At a humanoid's left shoulder this housing takes the arm's swing from a short neck and holds the motor that lifts the arm sideways. Origin: where the two axes cross; x away from the body, y backward.

- Neck, from the body: ends in a tongue from x = −60 to −46, flats 15.96 mm apart facing front and back, about 32 mm high. Two M5 screws cross it along y at x = −53, z = ±9.
- Drive, axis along y: 84 mm in diameter, mounting face at y = −30, body back to y = 34. Its spigot is 61.9 mm across and 2 mm long, with six M3 threads on a 77 mm circle (first at 30°).
- The arm's yoke swings in front of y = −37.
- Covers leave a 96 mm round space.
- A 4 mm cable enters at the back from the neck's side.
- Peaks: 125 N m about x, 57 N m about y.
- 100 a year.

The drive fills nearly all the room, so the housing can be little more than a skin round it. It is milled from a 6061 block as a 92 mm drum with a 3 mm wall, bored 86 mm from the back so that the motor slides in with 1 mm all round.

The front stays closed by a 6 mm wall that takes the drive's spigot. Its M3 heads sink 3 mm, which keeps them clear of the yoke.

Towards the body a 38 mm high block grows out of the drum, with 10.5 mm fillets, and holds a 16 mm slot for the tongue. At 125 N m the flats press with about 6 kN, so torque goes through them and not through the screws. The M5 screws enter from the front, cross the tongue and thread into the rear half, which closes the slot's small play.

A notch 30 mm wide and 7 mm deep in the rear rim lets the cable in.

The part in CadQuery (millimetres):

```python
"""Left shoulder barrel."""

import cadquery as cq

CLEAR = {3: 3.4, 5: 5.5}  # ISO 273 medium
COUNTERBORE = {3: 6.2, 5: 9.5}

SCREW, BOLTS, PCD = 3, 6, 77
PLATE = 6  # the link's wall under the mounting screws
SPIGOT = 62
BARREL_D = 92
BARREL_HALF = 36
NECK_TONGUE, NECK_BOLTS = (-60, -46, 8), [(-53, 9), (-53, -9)]

root, end, half = NECK_TONGUE
front = cq.Workplane("XZ", origin=(0, -BARREL_HALF, 0))
back = cq.Workplane("ZX", origin=(0, BARREL_HALF, 0))

neck = (
    cq.Workplane("XY")
    .box(-root, 2 * BARREL_HALF, 38)
    .translate((root / 2, 0, 0))
    .edges("|Y").edges("<X").fillet(2)
)
drum = (
    cq.Workplane("XZ")
    .circle(BARREL_D / 2)
    .extrude(BARREL_HALF, both=True)
    .union(neck)
    # a cutter's radius in the inside corners
    .edges(cq.selectors.BoxSelector((-43, -1, -20), (-41, 1, 20)))
    .fillet(10.5)
)

# The drum that holds a module, open at the back; the spigot bore has its lead-in
face = PLATE - BARREL_HALF
bore = (
    cq.Workplane("XY")
    .polyline([
        (0, BARREL_HALF),
        (BARREL_D / 2 - 3, BARREL_HALF),
        (BARREL_D / 2 - 3, face),
        (SPIGOT / 2 + 0.3, face),
        (SPIGOT / 2, face - 0.3),
        (SPIGOT / 2, -BARREL_HALF),
        (0, -BARREL_HALF),
    ])
    .close()
    .revolve(360, (0, 0), (0, 1))
)
drum = (
    drum.cut(bore)
    .copyWorkplane(front)
    .polarArray(PCD / 2, 180 / BOLTS, 360, BOLTS)
    .cboreHole(CLEAR[SCREW], COUNTERBORE[SCREW], SCREW, depth=PLATE)
)

tongue = (
    cq.Workplane("XY")
    .box(end - root, 2 * half, 80)
    .translate(((root + end) / 2, 0, 0))
)
drum = (
    drum.cut(tongue)
    .copyWorkplane(front)
    .pushPoints(NECK_BOLTS)
    .cboreHole(CLEAR[5], COUNTERBORE[5], BARREL_HALF - 20, depth=BARREL_HALF - half)
    .copyWorkplane(back)
    .pushPoints([(v, u) for u, v in NECK_BOLTS])
    .cboreHole(5, COUNTERBORE[5], BARREL_HALF - 22, depth=BARREL_HALF - half)
)

# the cable's way
cable = (
    cq.Workplane("XY")
    .box(-root, 7, 30)
    .translate((root / 2, BARREL_HALF - 3.5, 0))
)

result = drum.cut(cable)
```
